The middle of a servo's case has to draw about 1.9 W out of the motor during long holds and tie the covers together; 50,000 are made a year. With heights from the servo's underside and x from the case's middle, it fills 3.8 to 22.3 mm and matches covers of 40.2 x 20.2 mm. The motor's can, 17.0 mm across, stands at x = -9.65 from 3.1 to 21.1 mm. A gear deck's spigot, 17.8 mm wide and from x = -18.6 to 18.9 mm, enters from above and must stand at 21.1 mm. The bottom cover's lips, 37.8 x 17.8 mm overall, rise 0.9 mm into the lower end. Screws of 2 mm pass at (±17.9, ±7.9). M1.6 screws come from above at (3.5, ±7.8) and end at 16.5 mm. The lead's 6.8 mm wide neck crosses the shaft-end wall up to 5.2 mm. An 11 mm square sensor and a board fill the rest.

Heat decides the material: aluminium 6063-T6, which also extrudes well. Nearly every feature runs straight through, so the section is extruded and sawn, and cutting is kept to the faces that fit something.

A cradle wraps 290° of the can. It is extruded with 0.3 mm of stock a side and bored to 17.1 mm, which leaves 0.05 mm round the can for heat-conducting silicone. Its mouth faces the board's side.

Each end has a milled register, 38 x 18 mm and 1.2 mm deep. That gives deck and lips 0.1 mm a side, but the deck 0.4 mm at the motor's end, puts the deck's seat at 21.1 mm and leaves a 1.1 mm wall. The general wall is 1.3 mm.

Four 2.4 mm channels pass the 2 mm screws. Two bosses on the long walls are tapped M1.6, 5.4 mm deep, and hold about 4.5 mm of screw. A notch 1.4 mm deep lets the lead out.

The part in FreeCAD (millimetres):

```python
"""Middle case. The motor's heat sink. Both registers and the cradle are cut to size; nothing else fits closely."""

import math

import FreeCAD as App
import Part
from FreeCAD import Vector


def centres(pinion, wheel):
    return (pinion[0] * pinion[1] + wheel[0] * wheel[1]) / 2


# module, teeth
MOTOR_PINION = (0.3, 11)
WHEEL_1 = (0.3, 48)
PINION_3 = (0.4, 13)
OUTPUT_WHEEL = (0.4, 42)
OUTPUT_X = 10.2
CENTRE_X = OUTPUT_X - centres(PINION_3, OUTPUT_WHEEL)
MOTOR_X = CENTRE_X - centres(MOTOR_PINION, WHEEL_1)
LENGTH, WIDTH, CORNER_R = 40.2, 20.2, 1.5
LOWER_SEAM, UPPER_SEAM = 3.8, 22.3
LEAD_IN = 0.3
CASE_SCREW_X = 17.9
CASE_SCREW_Y = 7.9
TOP_SCREW_X = 3.5
TOP_SCREW_Y = 7.8
CORNERS = [(i * CASE_SCREW_X, j * CASE_SCREW_Y) for i in (-1, 1) for j in (-1, 1)]
SIDES = [(TOP_SCREW_X, j * TOP_SCREW_Y) for j in (-1, 1)]
SLEEVE_WALL, CHANNEL_D, CHANNEL_BOSS_D, CHANNEL_SLIT, SIDE_BOSS_D, PROFILE_R = 1.3, 2.4, 4.6, 1.8, 3.6, 0.4
CRADLE_D, CRADLE_STOCK, CRADLE_MOUTH = 17.1, 0.3, 35  # the motor's bored seat; its stock a side; degrees that it is open to each side
REGISTER_L, REGISTER_W, REGISTER_DEPTH, REGISTER_R, REGISTER_BREAK = 38, 18, 1.2, 2.5, 0.2  # milled in each end, for the deck and the bottom cover
TOP_THREAD, TOP_TAP_DRILL, TOP_THREAD_DEPTH, TOP_DRILL_DEPTH, TOP_SINK_D = 1.6, 1.25, 5.4, 6.8, 2.0
BORE_L, BORE_W = LENGTH - 2 * SLEEVE_WALL, WIDTH - 2 * SLEEVE_WALL
DECK_UNDER = UPPER_SEAM - REGISTER_DEPTH
BREAK = 0.1
LEAD_Z = 3.5
NECK_W = 6.8
NECK_H = 3.4
DRILL_POINT = 0.3  # of the diameter, at 118 degrees
HEIGHT = UPPER_SEAM - LOWER_SEAM


def rounded_block(length, width, height, r, base):
    """A block with round upright edges, centred on its base point."""
    block = Part.makeBox(length, width, height, base - Vector(length / 2, width / 2, 0))
    upright = [e for e in block.Edges
               if abs(e.Vertexes[0].Z - e.Vertexes[1].Z) > height / 2]
    return block.makeFillet(r, upright)


def slot(middle, end, width):
    """A round-ended slot from its middle and the centre of one end, as high as the sleeve."""
    start = middle * 2 - end
    along = (end - start).normalize() * (width / 2)
    across = Vector(-along.y, along.x, 0)
    wire = Part.Wire([
        Part.LineSegment(start - across, end - across).toShape(),
        Part.Arc(end - across, end + along, end + across).toShape(),
        Part.LineSegment(end + across, start + across).toShape(),
        Part.Arc(start + across, start - along, start - across).toShape(),
    ])
    return Part.Face(wire).extrude(Vector(0, 0, HEIGHT))


def corner_patches(r):
    """The four corners of the case, out from a radius round each case screw."""
    return [rounded_block(4 * r, 4 * r, HEIGHT, r,
                          Vector(x * (1 + r / CASE_SCREW_X), y * (1 + r / CASE_SCREW_Y), LOWER_SEAM))
            for x, y in CORNERS]


def side_slots(width):
    """Two round-ended slots from the top screws out through the sides."""
    return [slot(Vector(x, y * 1.5, LOWER_SEAM), Vector(x, y, LOWER_SEAM), width)
            for x, y in SIDES]


def cradle_wall():
    """The motor's cradle: an arc with round ends, open towards +x."""
    inside, outside = CRADLE_D / 2 - CRADLE_STOCK, CRADLE_D / 2 + SLEEVE_WALL
    middle, end_r = (inside + outside) / 2, (outside - inside) / 2
    mouth = math.radians(CRADLE_MOUTH)
    c, s = math.cos(mouth), math.sin(mouth)

    def at(x, y):
        return Vector(MOTOR_X + x, y, LOWER_SEAM)

    tip_x, tip_y = middle * c + end_r * s, middle * s - end_r * c
    wire = Part.Wire([
        Part.Arc(at(outside * c, outside * s), at(-outside, 0), at(outside * c, -outside * s)).toShape(),
        Part.Arc(at(outside * c, -outside * s), at(tip_x, -tip_y), at(inside * c, -inside * s)).toShape(),
        Part.Arc(at(inside * c, -inside * s), at(-inside, 0), at(inside * c, inside * s)).toShape(),
        Part.Arc(at(inside * c, inside * s), at(tip_x, tip_y), at(outside * c, outside * s)).toShape(),
    ])
    return Part.Face(wire).extrude(Vector(0, 0, HEIGHT))


def sleeve_room():
    """The room inside the extruded section, round the cradle, the screw channels and the bosses for the top screws."""
    room = Part.makeBox(BORE_L / 2 - MOTOR_X, BORE_W, HEIGHT, Vector(MOTOR_X, -BORE_W / 2, LOWER_SEAM))
    room = room.fuse(Part.makeCylinder(CRADLE_D / 2, HEIGHT, Vector(MOTOR_X, 0, LOWER_SEAM)))
    room = room.cut(cradle_wall())
    for tool in corner_patches(CHANNEL_BOSS_D / 2) + side_slots(SIDE_BOSS_D):
        room = room.cut(tool)
    room = room.removeSplitter()
    corners = [e for e in room.Edges
               if e.BoundBox.ZLength > HEIGHT / 2
               and (e.CenterOfMass.x > BORE_L / 2 - 0.01 or abs(e.CenterOfMass.y) > BORE_W / 2 - 0.01)]
    return room.makeFillet(2 * PROFILE_R, corners)


# register, down from z = 0
register = rounded_block(REGISTER_L, REGISTER_W, REGISTER_DEPTH, REGISTER_R, Vector(0, 0, -REGISTER_DEPTH))
register_break = rounded_block(REGISTER_L + 2 * REGISTER_BREAK, REGISTER_W + 2 * REGISTER_BREAK, REGISTER_DEPTH,
                               REGISTER_R + REGISTER_BREAK, Vector(0, 0, -REGISTER_BREAK))
register_break = register_break.makeChamfer(
    REGISTER_BREAK, [e for e in register_break.Edges if abs(e.CenterOfMass.z + REGISTER_BREAK) < 0.001])
register = register.fuse(register_break)

# sleeve
sleeve = rounded_block(LENGTH, WIDTH, HEIGHT, CORNER_R, Vector(0, 0, LOWER_SEAM))
sleeve = sleeve.makeChamfer(
    BREAK, [e for e in sleeve.Edges
            if abs(e.CenterOfMass.z - LOWER_SEAM) < 0.001 or abs(e.CenterOfMass.z - UPPER_SEAM) < 0.001])
sleeve = sleeve.cut(sleeve_room())
for x, y in CORNERS:
    screw = Vector(x, y, LOWER_SEAM)
    inward = Vector(-x / CASE_SCREW_X, -y / CASE_SCREW_Y, 0) * (CHANNEL_BOSS_D / 3)
    sleeve = sleeve.cut(slot(screw + inward, screw, CHANNEL_SLIT))
    sleeve = sleeve.cut(Part.makeCylinder(CHANNEL_D / 2, HEIGHT, screw))

sleeve = sleeve.cut(register.translated(Vector(0, 0, UPPER_SEAM)))
sleeve = sleeve.cut(register.rotated(Vector(0, 0, 0), Vector(1, 0, 0), 180).translated(Vector(0, 0, LOWER_SEAM)))

sleeve = sleeve.cut(Part.makeCylinder(CRADLE_D / 2, DECK_UNDER - LOWER_SEAM, Vector(MOTOR_X, 0, LOWER_SEAM)))
sleeve = sleeve.cut(Part.makeCone(CRADLE_D / 2, CRADLE_D / 2 + LEAD_IN, LEAD_IN,
                                  Vector(MOTOR_X, 0, DECK_UNDER - LEAD_IN)))

for x, y in SIDES:
    sink_depth = DRILL_POINT * TOP_SINK_D
    sleeve = sleeve.cut(Part.makeCylinder(TOP_THREAD / 2, TOP_THREAD_DEPTH, Vector(x, y, DECK_UNDER - TOP_THREAD_DEPTH)))
    sleeve = sleeve.cut(Part.makeCylinder(TOP_TAP_DRILL / 2, TOP_DRILL_DEPTH, Vector(x, y, DECK_UNDER - TOP_DRILL_DEPTH)))
    sleeve = sleeve.cut(Part.makeCone(0, TOP_SINK_D / 2, sink_depth, Vector(x, y, DECK_UNDER - sink_depth)))

sleeve = sleeve.cut(Part.makeBox(4 * SLEEVE_WALL, NECK_W, NECK_H,
                                 Vector(LENGTH / 2 - 2 * SLEEVE_WALL, -NECK_W / 2, LEAD_Z - NECK_H / 2)))

result = sleeve.removeSplitter()
Part.show(result)
```
